- One of two jaws of an underwater gripper. It must hold 3 kg, clamp with its tip and cage a handle in its hollow. 12 a year.
- Datum: its pivot; x outward from the gripper's centre line, which lies at x −19; y toward the tip. The tip is at y 111.
- Pivot: a 5 mm pin across a fork 20.4 mm wide.
- Drive: a 4 mm pin at (−10.5, 10), held in this jaw. One 4 mm link turns on it. A 5 mm tongue on the centre line carries that link and the other jaw's, one on each side, 13.2 mm in all. Only this jaw's own link reaches into its root, 2.6 to 6.6 mm from the middle of its thickness.
- The jaw turns 19° inward from this position and 4° outward.
- The opposite jaw's tip is forked, with a gap that starts at y 83, 8.6 mm wide, and widens outward. This tip passes into it.
- Peak force at the tip, at full depth: 150 N.
- Sea water and knocks.

The pivot's fork sets the body at 20 mm thick, and the opposite jaw's gap sets the tip: from y 81 it narrows to a single prong 8 mm thick, 0.3 mm clear on each side.

I mill it from 6061-T6 plate on both faces, then slot it on edge; 12 a year need no forging. Black anodising protects it.

The inside curves away between root and tip, so a handle is caged there, while the tip stands inward to clamp. A 13.6 mm slot in the inner side of the root takes the link, 0.2 mm clear of the nearer cheek, and leaves two 3.2 mm cheeks to hold the drive pin. That hole is reamed to 3.97 mm and grips the pin; the pivot hole is 5.1 mm and turns freely.

The weakest place is the prong's root, about 7.4 × 8 mm. There 150 N × 30 mm on 73 mm³ gives 62 MPa, under a quarter of yield. Six holes, shrinking toward the tip, lighten the thicker part.

The part in build123d (millimetres):

```python
"""Single jaw."""

from math import radians, tan
from build123d import *

PIN_4 = 3.97
JAW_THICK = 20
JAW_SLOT = 13.6
JAW_LINK = (-10.5, 10)
JAW_EYE = 5.1
JAW_SLOT_X = -5
JAW_OUTLINE = [(-7, -7, 6), (5, -7, 6), (24, 52, 130), (19, 111, 1), (15, 111, 1), (11, 93, 1), (14, 85, 8), (15, 46, 40), (-6, 29, 6), (-17, 7, 4.4), (-7, 3, 3.5)]
JAW_HOLES, PRONG_S, PRONG = [(5, 22, 9), (11, 35, 6), (15.5, 47, 3.5), (17.5, 58, 2.5), (18.5, 67, 2.5), (18, 75, 2.5)], 81, 8


def outline(corners):
    """A face from corners, each rounded by its own radius."""
    if sum(a[0] * b[1] - b[0] * a[1] for a, b in zip(corners, [*corners[1:], corners[0]])) < 0:
        corners = corners[::-1]
    with BuildSketch(mode=Mode.PRIVATE) as sketch:
        with BuildLine():
            Polyline(*[c[:2] for c in corners], close=True)
        make_face()
        for x, y, radius in (c for c in corners if len(c) > 2):
            fillet(sketch.vertices().sort_by_distance((x, y, 0))[0], radius)
    return sketch.sketch


def oblong(x0, x1, y0, y1, radius=0):
    return outline([(x, y, radius) if radius else (x, y) for x, y in ((x0, y0), (x1, y0), (x1, y1), (x0, y1))])


def slab(face, start, end, mode=Mode.ADD, plane=Plane.XY):
    """Extrudes a face between two heights over a plane."""
    extrude(plane.offset(start) * face, amount=end - start, dir=plane.z_dir, mode=mode)


def block(x0, x1, y0, y1, z0, z1, mode=Mode.ADD):
    slab(oblong(x0, x1, y0, y1), z0, z1, mode)


def bore(places, *steps, point=False):
    """Stepped holes, each step (diameter, depth) or (diameter, depth, lead-in), down from every place; point leaves the drill's cone."""
    section, top = [(0, 1), (steps[0][0] / 2 + sum(steps[0][2:]), 1)], 0
    for d, depth, *lead in steps:
        mouth = [(d / 2 + lead[0], top), (d / 2, top - lead[0])] if lead else [(d / 2, top)] * (top < 0)
        section, top = [*section, *mouth, (d / 2, -depth)], -depth
    section.append((0, top - point * steps[-1][0] / 2 / tan(radians(59))))
    cutter = Solid.revolve((Plane.XZ * outline(section)).face(), 360, Axis.Z)
    add([p * cutter for p in places], mode=Mode.SUBTRACT)


ACROSS = Plane.YZ  # sketch in (y, z), extruded along x
prongs = 1

half = JAW_THICK / 2
with BuildPart() as finger:
    slab(outline(JAW_OUTLINE), -half, half)
    slab(oblong(-20, 19, -JAW_SLOT / 2, JAW_SLOT / 2, 3.2), -20, JAW_SLOT_X, Mode.SUBTRACT, ACROSS)
    if prongs == 1:
        for low, high in ((-half, -PRONG / 2), (PRONG / 2, half)):
            block(0, 30, PRONG_S, 120, low, high, Mode.SUBTRACT)
    else:
        slab(outline([(PRONG_S + 2, -4.3, 4.2), (120, -6.5), (120, 6.5), (PRONG_S + 2, 4.3, 4.2)]), 0, 30, Mode.SUBTRACT, ACROSS)
    for x, y, d in [(0, 0, JAW_EYE), (*JAW_LINK, PIN_4), *JAW_HOLES]:
        bore([Pos(x, y, half)], (d, JAW_THICK))

result = finger.part
```
